One shaft carries a servo motor's rotor, two bearings and encoder and drives the machine with up to 14.3 N m, under 490 N across it at 31.5 mm in front of the mounting face and 98 N along it. Counting rearward from that face, the output end starts at -55 and is 22 h6 over 47 mm, with a keyway 8 wide, 36 long and 4 deep and an M6 thread; an optional lip seal, not fitted in this version, would run on 24 mm up to 2, and bearings of 25 mm bore and 20 mm bore start at 5 and 84, 15 and 14 wide, the front one held both ways. The rotor's pack, 36 mm in the bore, fills 31 to 79 between two plain balance rings of the same bore, each 3 mm thick, and is clocked by a tab 4.9 mm wide that reaches 1.7 mm into its bore, and the encoder's 9 mm bore seats at 108 with an M3 centre screw; build 20,000 a year.

Every neighbour slides on from an end, so the diameters step down both ways from one 40 mm collar at 25 to 28, which stops the rotor's pack. The shaft is turned from C45 bar, 175 mm long, and the journals are ground.

Bending is greatest at the front bearing's centre: 490 N × 44 mm = 21.6 N m, or 14 MPa in 25 mm. The neighbours' bores set the sizes, not strength.

Both journals are 0.01 mm over the bearings' bores. A 31 mm shoulder and a circlip groove, 23.9 across and 1.3 wide, hold the front ring both ways.

The rotor's seat is knurled to 36.06 for the press fit. Its keyway is 5 wide and 2 deep, open to the rear so that the tab can enter. The output keyway is cut 0.03 narrow, so the key presses in.

The part in build123d (millimetres):

```python
"""Shaft. Both keyways look to -X and are open at one end. The rotor's seat is knurled straight and drawn plain."""

from build123d import *

CHAMFER = 0.5
TAP_DRILL = {3: 2.5, 4: 3.3, 6: 5}
SEAL_Z = 2
FRONT_BEARING, FRONT_BEARING_Z = (25, 52, 15, 33.6), 5  # 6205
REAR_BEARING, REAR_BEARING_Z = (20, 47, 14, 28.6), 84  # 6204
JOURNAL_FIT = 0.01
RETAINER_Z = FRONT_BEARING_Z + FRONT_BEARING[2]
CLIP_GROOVE_D = 23.9
CLIP_GROOVE_W = 1.3
CORE_Z = 31
SHEET_T = 0.5
SHEETS = 96
CORE_L = SHEET_T * SHEETS
CORE_MID = CORE_Z + CORE_L / 2
ROTOR_BORE = 36
KNURL_FIT = 0.06
ROTOR_SHEET_T = 1
ROW_SHEETS = 24
ROW_L = ROTOR_SHEET_T * ROW_SHEETS
ROTOR_Z, ROTOR_END = CORE_MID - ROW_L, CORE_MID + ROW_L
TAB_WAY_W = 5
TAB_WAY_DEPTH = 2
BALANCE_T = 3
SHAFT_D, SHAFT_OUT, SHAFT_USABLE, LAND_D = 22, 55, 47, 24
KEY_W = 8
KEY_L = 36
KEYWAY_DEPTH = 4
KEY_FIT = 0.03
TIP_THREAD, TIP_DRILL = 20, 24  # M6
JOURNAL_Z, FRONT_SHOULDER_D, COLLAR_Z, COLLAR_D, REAR_SHOULDER_D = SEAL_Z, 31, 25, 40, 26
NECK_Z, NECK_D, STUB_Z, STUB_D, STUB_END, STUB_THREAD, STUB_DRILL = 98.5, 14, 108, 9, 120, 7.5, 9


def front_plane(z):
    """Looking forward, with X as it is and Y turned round."""
    return Plane((0, 0, z), x_dir=(1, 0, 0), z_dir=(0, 0, -1))


def outline(points, plane=Plane.XY):
    """A polygon; a third number rounds that corner."""
    area = sum(a[0] * b[1] - b[0] * a[1] for a, b in zip(points, [*points[1:], points[0]]))
    with BuildSketch(plane) as sketch:
        Polygon(*[p[:2] for p in (points if area > 0 else points[::-1])], align=None)
        for x, y, r in (p for p in points if len(p) > 2):
            fillet(sketch.vertices().sort_by_distance((x, y, 0))[0], r)
    return sketch.sketch


def half_section(points):
    """A profile of (radius, z) to revolve."""
    return outline(points, Plane.XZ)


def disc(d, z, places=((0, 0),), plane=Plane.XY):
    with BuildSketch(plane.offset(z)) as sketch:
        with Locations(*places):
            Circle(d / 2)
    return sketch.sketch


def drilled(plane, places, d, depth):
    """Holes that go in behind the plane."""
    extrude(disc(d, 0, places, plane), -depth, mode=Mode.SUBTRACT)


def tapped(plane, places, size, thread, depth):
    drilled(plane, places, TAP_DRILL[size], depth)
    drilled(plane, places, size, thread)


def shaft_steps():
    """Each diameter from the tip to the rear, with the z at which it ends."""
    return [(SHAFT_D, SHAFT_USABLE - SHAFT_OUT), (LAND_D, JOURNAL_Z), (FRONT_BEARING[0] + JOURNAL_FIT, RETAINER_Z), (FRONT_SHOULDER_D, COLLAR_Z), (COLLAR_D, ROTOR_Z - BALANCE_T),
            (ROTOR_BORE + KNURL_FIT, ROTOR_END + BALANCE_T + CHAMFER), (REAR_SHOULDER_D, REAR_BEARING_Z), (REAR_BEARING[0] + JOURNAL_FIT, NECK_Z), (NECK_D, STUB_Z), (STUB_D, STUB_END)]


def shaft_path(stock={}):
    """The shaft's outline, with a lead-in at each outer corner; stock gives, for each diameter, what stays on its radius for grinding."""
    steps, z0, path = shaft_steps(), -SHAFT_OUT, []
    for before, (d, z1), after in zip([0, *(s[0] for s in steps)], steps, [*(s[0] for s in steps[1:]), 0]):
        more = stock.get(d, 0)
        r = d / 2 + more
        c0, c1 = (min(CHAMFER + more, (d - other) / 2) for other in (before, after))
        path += [(r - c0, z0), (r, z0 + c0)] if d > before else [(r, z0)]
        path += [(r, z1 - c1), (r - c1, z1)] if d > after else [(r, z1)]
        z0 = z1
    return [p for p, q in zip(path, [*path[1:], (0, 0)]) if abs(p[0] - q[0]) + abs(p[1] - q[1]) > 0.01]


with BuildPart() as part:
    revolve(half_section([(0, -SHAFT_OUT), *shaft_path(), (0, STUB_END)]), Axis.Z)
    with BuildSketch(Plane.XY.offset(FRONT_BEARING_Z - CLIP_GROOVE_W)):
        Circle(FRONT_BEARING[0] / 2 + 1)
        Circle(CLIP_GROOVE_D / 2, mode=Mode.SUBTRACT)
    extrude(amount=CLIP_GROOVE_W, mode=Mode.SUBTRACT)
    with BuildSketch(Plane((KEYWAY_DEPTH - SHAFT_D / 2, 0, -SHAFT_OUT), x_dir=(0, 0, 1), z_dir=(-1, 0, 0))):
        SlotOverall(2 * KEY_L - KEY_FIT, KEY_W - KEY_FIT)
    extrude(amount=KEYWAY_DEPTH, mode=Mode.SUBTRACT)
    with BuildSketch(Plane((TAB_WAY_DEPTH - ROTOR_BORE / 2, 0, REAR_BEARING_Z), x_dir=(0, 0, 1), z_dir=(-1, 0, 0))):
        with Locations(((ROTOR_Z - REAR_BEARING_Z) / 2, 0)):
            SlotCenterToCenter(REAR_BEARING_Z - ROTOR_Z, TAB_WAY_W)
    extrude(amount=2 * TAB_WAY_DEPTH, mode=Mode.SUBTRACT)
    tapped(front_plane(-SHAFT_OUT), [(0, 0)], 6, TIP_THREAD, TIP_DRILL)
    tapped(Plane.XY.offset(STUB_END), [(0, 0)], 3, STUB_THREAD, STUB_DRILL)

result = part.part
```
